- Oar for a motor-driven toy boat. Datum: its lift axis in the oarlock; mm.
- Oarlock: cheeks 5.3 apart inside and 8.3 outside, with 2.9 holes under 2.2 throats. The oar snaps in from above. The fork's floor is 5.1 below the axis.
- Drive: a 6.7 bore across the boat moves the handle at a point 27 inboard. The oar must swivel and slide in it. At 23° of dip the bore's straight part ends 3.3 outboard of that point.
- Sweep 30° one way and 33° the other, dip 23°, lift 14°. The axis is 28 above the water. The blade may go 40 deep at most.
- Rowing load about 0.1 N on the blade. Held by hand: 12.3 N fore and aft at the handle in mid-stroke, 22 N up or down at the stroke's end, and up to 37 N up or down when the drive is set to a short stroke, which also puts 21.5 N fore and aft on it in mid-stroke.
- 40,000 a year.

Ball, trunnions and blade in one piece call for moulding. The oar is polycarbonate, parted in the blade's plane and gated at the ball's inboard end, which never touches the bore. From the tip, the 1.5 mm blade would freeze before the thick loom and ball were packed, and they would sink. Fed through the thinner handle, the bar at the oarlock may still sink a little on its flats or hold small voids along its core, where bending puts little stress.

The tip lies 135.3 mm outboard, which puts the blade 33 mm deep at full dip. The blade is 18 mm wide and 1.5 mm thick, and stands upright.

A 6.4 mm ball runs in the bore. Beside it the handle is only 3.2 mm thick, which clears the bore's mouth by about 0.15 mm at full dip. Between 21.5 and 18 mm inboard it swells into a bar 4.7 mm wide and 6 mm high with 1 mm corners, which passes through the oarlock and on to 68 mm outboard. There it runs out into a round 4.3 mm loom along the blade's root. The 2.6 mm trunnions stand on a 4.8 mm hub.

Held at mid-stroke, a round 4.3 mm loom with fins, swelling to 4.7 mm at the oarlock, would see about 36 MPa, but about 63 MPa on the short stroke, which would bend it for good. At the stroke's end 22 N would put about 53 MPa beside the trunnions, and ABS would stay bent; 37 N might break it. The cheeks limit the oar's width, not its height, hence the bar. It clears the fork's floor by about 0.4 mm at full dip, and sees 23 MPa at 22 N and 38 MPa at 37 N. At 21.5 N fore and aft it sees 28 MPa, and the blade just beyond the loom's end about 38 MPa. The bore keeps the neck beside the ball at 3.4 mm; there 37 N still gives about 53 MPa and may leave it bent in ABS. So the oar is moulded in polycarbonate, which yields at about 60 MPa.

The model, in build123d:

```python
"""Oar, moulded in polycarbonate. The origin is the trunnion, along y; the blade lies at +x and stands upright."""

from build123d import *

PLAY = 0.3  # running clearance in mouldings, on the diameter
BALL_D, INBOARD, OUTBOARD = 6.4, 27, 135.3
BLADE = [(66, 4.4), (96, 9), (OUTBOARD, 9)]  # along the oar, half width
BAR_W, BAR_H, BAR_R = 4.7, 6, 1  # through the oarlock, where the oar is bent most; the cheeks limit its width, not its height
BAR_TRIM = [(-22.5, 0), (-22.5, 1.33), (-15.8, 3.8), (67, 3.8), (72, 1.9), (72, 0)]  # x, radius: the bar swells out of the handle and runs out into the loom
BLADE_T, LOOM_D, HANDLE_D, LOOM_END = 1.5, 4.3, 3, 83.5
TRUNNION_D = 2.6
FORK_GAP = 5.1
FORK_W = 8.3

hub = FORK_GAP - PLAY
with BuildPart() as bar:
    with BuildSketch(Plane.YZ):
        RectangleRounded(BAR_W, BAR_H, BAR_R)
    extrude(amount=OUTBOARD, both=True)
    with BuildSketch():
        Polygon(*BAR_TRIM[::-1], align=None)
    revolve(axis=Axis.X, mode=Mode.INTERSECT)
with BuildPart() as oar:
    with BuildSketch(Plane.XZ) as blade:
        Polygon(*[(x, -w) for x, w in BLADE], *BLADE[::-1], align=None)
        fillet(blade.vertices(), 1.2)
    extrude(amount=BLADE_T / 2, both=True)
    with BuildSketch():
        with BuildLine():
            Polyline((LOOM_END, LOOM_D / 2), (-9.4, LOOM_D / 2), (-INBOARD, HANDLE_D / 2), (-INBOARD, 0), (LOOM_END + LOOM_D / 2, 0))
            RadiusArc((LOOM_END + LOOM_D / 2, 0), (LOOM_END, LOOM_D / 2), -LOOM_D / 2)
        make_face()
    revolve(axis=Axis.X)
    add(bar.part)
    with Locations((-INBOARD, 0, 0)):
        Sphere(BALL_D / 2, rotation=(0, 90, 0))
    Cylinder(2.4, hub, rotation=(90, 0, 0))
    with Locations(Rot(90, 0, 0)):
        pin = Cylinder(TRUNNION_D / 2, FORK_W + 1.2, mode=Mode.PRIVATE)
    add(pin.fillet(0.7, pin.edges().filter_by(GeomType.CIRCLE)))

result = oar.part
```
